This plate is the outboard cheek of a folding leg's hinge on an engine hoist. An inboard cheek, also welded to a second cross tube about 87 mm ahead of the hinge, shares the work.

Datum: the leg's M16 hinge bolt, x forward along the leg, z up. The leg has holes for an 18 mm lock pin at 52 and 142 mm from the hinge. The pin must lock it level through the 142 mm hole and upright through the 52 mm one. The plate is welded to the front face of a 66.7 mm square cross tube with 6 mm corner radii, centred on z = 0, at x = -51. The leg splays outward by 12.5 degrees, so the tube's face is that far off square to the plate, and x = -51 is where it meets the plate's outboard face. A steel angle passes under its front end and is welded to both cheeks. The angle's top is at z = -33.9 and its rear edge at about x = 147.

With a tonne lifted, the pin pushes this cheek up with 12.4 kN and the hinge bolt pulls it down with 11 kN. Damp workshop. 6,000 a year.

Three holes do the job: 16.5 mm at the hinge, and 18.5 mm at (142, 0) and (0, 52) for the lock pin. I laser cut the plate from 6.35 mm S355 and coat it after welding. The pin then bears at 12,400/(6.35 x 18) = 108 MPa.

The plate is 240 mm long. Its rear edge is 79 mm high, to cover the cross tube's face. The top rises to 80 mm round the storage hole, which keeps at least 14 mm of steel about it. A step under the front end, 48 mm long, seats the angle.

If this cheek carried its half of the leg alone, the rear edge would see 1.84 kNm, or about 580 MPa over the 54.7 mm that meets the flat of the tube, between its rounded corners. That is past the steel's 355 MPa yield with just the tonne, and far too much at 1.5 times the load. The angle ties it to the inboard cheek, so I count on sharing there and want it proved in the load test.

The model, in CadQuery:

```python
"""Outer plate, drawn lying flat: the origin is on the hinge bolt's axis, and the outline's y is the brief's z."""

import cadquery as cq
from math import cos, radians, tan

INCH = 25.4
PLATE = 6.35
LOCK_HOLE = 18.5
M16_HOLE = 16.5
BASE = 2.625 * INCH
CASTER_H = 115
BASE_Z = CASTER_H + BASE / 2
LEG_X = 92
SPLAY = 12.5
LEG_GAP, LOCK, STORE = BASE + 2, 142, 52  # working and storage holes, from the pivot
HINGE_L, HINGE_LOW, HINGE_HIGH, HINGE_NOSE, HINGE_BACK, ANGLE_SEAT = 240, 44, 80, 51, 35, 48
ANGLE_TOP = CASTER_H - 0.6


def flat(thickness, corners, holes):
    """A plate from corners (x, y, radius) and holes (x, y, d)."""
    plate = cq.Workplane("XY").polyline([c[:2] for c in corners]).close().extrude(thickness)
    for x, y, r in corners:
        corner = cq.selectors.NearestToPointSelector((x, y, thickness / 2))
        plate = plate.edges("|Z").edges(corner).fillet(r)
    for x, y, d in holes:
        plate = plate.faces(">Z").workplane(origin=(x, y, thickness)).hole(d)
    return plate


def to_plate_face(y):
    """How far the rear tube lies behind the leg's pivot, along a face y outboard of the leg's middle."""
    return (LEG_X - BASE / 2) / cos(radians(SPLAY)) - y * tan(radians(SPLAY))


y = LEG_GAP / 2 + PLATE

back, seat = -to_plate_face(y), ANGLE_TOP - BASE_Z
front = back + HINGE_L
corners = [(back, -HINGE_LOW, 2), (front - ANGLE_SEAT, -HINGE_LOW, 2), (front - ANGLE_SEAT, seat, 3), (front, seat, 2),  # seat for the angle
           (front, HINGE_NOSE, 3), (38, HINGE_HIGH, 60), (-8, HINGE_HIGH - 3, 25), (back, HINGE_BACK, 3)]

result = flat(PLATE, corners, [(0, 0, M16_HOLE), (LOCK, 0, LOCK_HOLE), (0, STORE, LOCK_HOLE)])
```
